A 4 mm aluminium hotplate needs an electric heating element that gives 500 W at 230 V and runs at up to 550 °C, pressed flat between two mica sheets 136 mm square. With the plate's middle as datum, earthed bosses 9 mm across pass through 11.5 mm holes in the mica at (±52, ±52), (0, ±52), (±24, 0), (44, 0) and (42, 15), and live metal must stay 3 mm from them; two terminal feet, 6 x 4.8 mm, are welded on at (-58, ±7.6). The plate loses least heat at its middle, which should not run hotter than the rest; 20,000 are needed a year.

230² / 500 asks for 106 ohm. I blank the element from iron-chromium-aluminium foil, which bears 550 °C in air and changes little in resistance as it heats. At 0.05 mm thick and 1.35 mm wide it has 0.0675 mm² of section, so about 5.1 m at 1.4 ohm mm²/m gives 105 ohm.

That length folds into 64 lanes at 2 mm pitch, with 0.65 mm gaps. The path runs out along the front half and back along the rear half, so both ends finish side by side at the terminals, on 6 mm pads for the welds.

Lanes turn back short of each boss, which leaves more than 4 mm to earthed metal. They also leave a circle of about 23 mm radius bare in the middle, where the plate would otherwise run hottest. The cut track is limp, so it goes straight onto its mica.

The part in FreeCAD (millimetres):

```python
"""Heater track."""

import math
import FreeCAD as App
import Part
from FreeCAD import Vector

POST = 52
POSTS = [(sx * POST, sy * POST) for sx in (-1, 1) for sy in (-1, 1)]
EARTH, CLAMP_SCREWS, SENSORS, TERMINAL = (0, POST), [(0, -POST), (-24, 0), (24, 0)], [(44, 0), (42, 15)], (-58, 0)
STUDS = [*POSTS, EARTH]
CLAMPS = [*STUDS, *CLAMP_SCREWS]  # at each a disc spring presses the heater to the plate with 240 N
PLATE_BOSSES = [*CLAMPS, *SENSORS]
FOIL_T, TRACK_W, TRACK_PITCH, TRACK_LANES, TRACK_REACH, TRACK_SPLIT, TRACK_PAD_D = 0.05, 1.35, 2, 64, 63, 6, 6  # 105 ohm when hot
TRACK_ISLANDS = [*[(p, 10.2) for p in PLATE_BOSSES], (TERMINAL, 16), ((0, 0), 24)]  # place, radius; the bare middle evens out the plate's heat
PIN_T = 0.8
PIN_FOOT = 6
PIN_PITCH = 10
FOOT_Y = (PIN_PITCH - PIN_T + PIN_FOOT) / 2  # the middle of a terminal pin's foot
TRACK_PADS = [(TERMINAL[0], s * FOOT_Y) for s in (-1, 1)]


def track_turn(x, side, outer):
    """Where the two lanes beside x turn, toward the plate's edge (outer) or its middle: short of each island."""
    y = TRACK_REACH if outer else TRACK_SPLIT / 2
    x = max(-POST, min(x, POST)) if outer else x
    for (cx, cy), r in TRACK_ISLANDS:
        off = max(abs(cx - x) - TRACK_PITCH / 2, 0)
        if off < r and outer == (abs(cy) == POST):
            chord = math.sqrt(r * r - off * off)
            y = min(y, POST - chord) if outer else max(y, side * cy + chord)
    return side * round(y, 1)


def track_line():
    """The middle of the heater track: out along the front half of the plate, and back along the rear half."""
    xs = [(i - (TRACK_LANES - 1) / 2) * TRACK_PITCH for i in range(TRACK_LANES)]
    front, rear = ([pad, (xs[0], pad[1]), *[(x, track_turn(sum(pair) / 2, side, i % 2 == 0)) for i, pair in enumerate(zip(xs, xs[1:])) for x in pair]]
                   for side, pad in zip((-1, 1), TRACK_PADS))
    return front + rear[::-1]


def track_edge(distance):
    """The track's line moved to its left by distance; all its corners are square."""
    points = [Vector(x, y, 0) for x, y in track_line()]
    normals = [Vector(a.y - b.y, b.x - a.x, 0).normalize() for a, b in zip(points, points[1:])]
    return [p + (before + after) * distance
            for p, before, after in zip(points, [Vector(), *normals], [*normals, Vector()])]


outline = track_edge(-TRACK_W / 2) + track_edge(TRACK_W / 2)[::-1]
track = Part.Face(Part.makePolygon([*outline, outline[0]])).extrude(Vector(0, 0, FOIL_T))
pads = [Part.makeCylinder(TRACK_PAD_D / 2, FOIL_T, Vector(x, y, 0)) for x, y in TRACK_PADS]

result = track.multiFuse(pads).removeSplitter()
Part.show(result)
```
